A small brushed motor in a toy-car servo needs a pinion on its shaft.
- Shaft: 1.0 mm, with a straight knurl 1.09 mm over its crests, ending 1.9 mm above the motor's face. The pinion must stay on without glue.
- It drives a plain nylon gear: module 0.3, 32 teeth, profile shift -0.6, at a centre distance of 5.85 mm, lying 1.05 to 1.85 mm above the motor's face.
- Room: a 3.99 mm bore around it, the motor's nose up to 0.7 mm, and a fixed bridge at 2.05 mm.
- 12,000 rpm, reversing; 1.9 mN m at stall.
- Make 300,000 a year, at low cost.

With module 0.3 and a 5.85 mm centre distance, a 32-tooth wheel leaves 7 teeth for the pinion. So few teeth would be undercut, and a profile shift of +0.6 prevents that.

The fit on the shaft decides the material. Only about 0.35 mm of wall remains between the 1.0 mm bore and the tooth roots, and the knurl is 0.09 mm larger than the bore. Brass C360 takes that press without glue, where thin plastic would creep or split. It also machines fast: the blank is turned, drilled and parted from bar, then hobbed on its bore so that the teeth run true to the shaft.

It is 1.1 mm long, from 0.8 to 1.9 mm above the motor's face. That covers the nylon wheel's full width and leaves 0.15 mm under the bridge. A 0.1 mm lead-in at the bore starts it on the shaft.

The part in OpenSCAD (millimetres):

```openscad
// Motor pinion. z = 0 is its lower end, 0.8 mm above the motor's face; z points away from the motor.

$fn = 96;
EPS = 0.01;

SMALL_LEAD = 0.1;

PRESSURE_ANGLE = 20;  // in degrees
BACKLASH = 0.03;  // in modules, taken off each tooth

// Involute spur teeth. Shift and addendum are in modules.
MODULE = 0.3;
COUNT = 7;
SHIFT = 0.6;
ADDENDUM = 0.8;

MOTOR_PINION_H = 1.1;
MOTOR_SHAFT_D = 1.0;
FLANK_STEPS = 24;
TIP_STEPS = 4;
ROOT_STEPS = 24;

DEGREES = 180 / PI;  // in one radian

base_r = MODULE * COUNT / 2 * cos(PRESSURE_ANGLE);
tip_r = MODULE * (COUNT / 2 + SHIFT + ADDENDUM);
// Where the flank ends and the round of the root begins.
foot_r = max(base_r, MODULE * (COUNT / 2 + SHIFT - 1));
// Half the angle that a tooth takes up on the base circle.
half_tooth = ((PI / 2 + 2 * SHIFT * tan(PRESSURE_ANGLE) - BACKLASH) / COUNT
              + tan(PRESSURE_ANGLE)) * DEGREES - PRESSURE_ANGLE;

// The angle, in radians, through which the involute has unwound at radius r.
function roll(r) = sqrt(max(0, pow(r / base_r, 2) - 1));

function polar(r, angle) = [r * cos(angle), r * sin(angle)];

// The angle between the tooth's middle and its flank.
function flank_angle(roll) = half_tooth - roll * DEGREES + atan(roll);

function flank(roll, middle, side) =
    polar(base_r * sqrt(1 + roll * roll), middle + side * flank_angle(roll));

// A hole with a lead-in at its mouth, which lies at the origin; it runs up.
module pin_hole(d, depth, lead) {
    cylinder(d = d, h = depth);
    translate([0, 0, -EPS])
        cylinder(r1 = d / 2 + lead + EPS, r2 = d / 2, h = lead + EPS);
}

// The outline of a spur gear, with a tooth in the given direction.
module gear_outline(tooth_at = 0) {
    step = 360 / COUNT;
    foot = roll(foot_r);
    tip = roll(tip_r);
    involute = [for (k = [0:FLANK_STEPS]) foot + (tip - foot) * k / FLANK_STEPS];

    // The one arc that is tangent to both flanks of a gap.
    centre = foot * DEGREES + step / 2 - half_tooth;
    root_centre = base_r / cos(centre);
    root_round = base_r * (tan(centre) - foot);

    polygon([
        for (k = [0:COUNT - 1])
            let (middle = tooth_at + k * step, gap = middle + step / 2)
            each concat(
                [for (i = [0:FLANK_STEPS]) flank(involute[i], middle, -1)],
                [for (i = [1:TIP_STEPS - 1])
                    polar(tip_r, middle + flank_angle(tip) * (2 * i / TIP_STEPS - 1))],
                [for (i = [FLANK_STEPS:-1:0]) flank(involute[i], middle, 1)],
                [for (i = [1:ROOT_STEPS - 1])
                    polar(root_centre, gap)
                    + polar(root_round, gap + 180 + (90 - centre) * (1 - 2 * i / ROOT_STEPS))]
            )
    ]);
}

difference() {
    linear_extrude(MOTOR_PINION_H)
        gear_outline(tooth_at = 0);
    pin_hole(MOTOR_SHAFT_D, MOTOR_PINION_H + EPS, SMALL_LEAD);
}
```
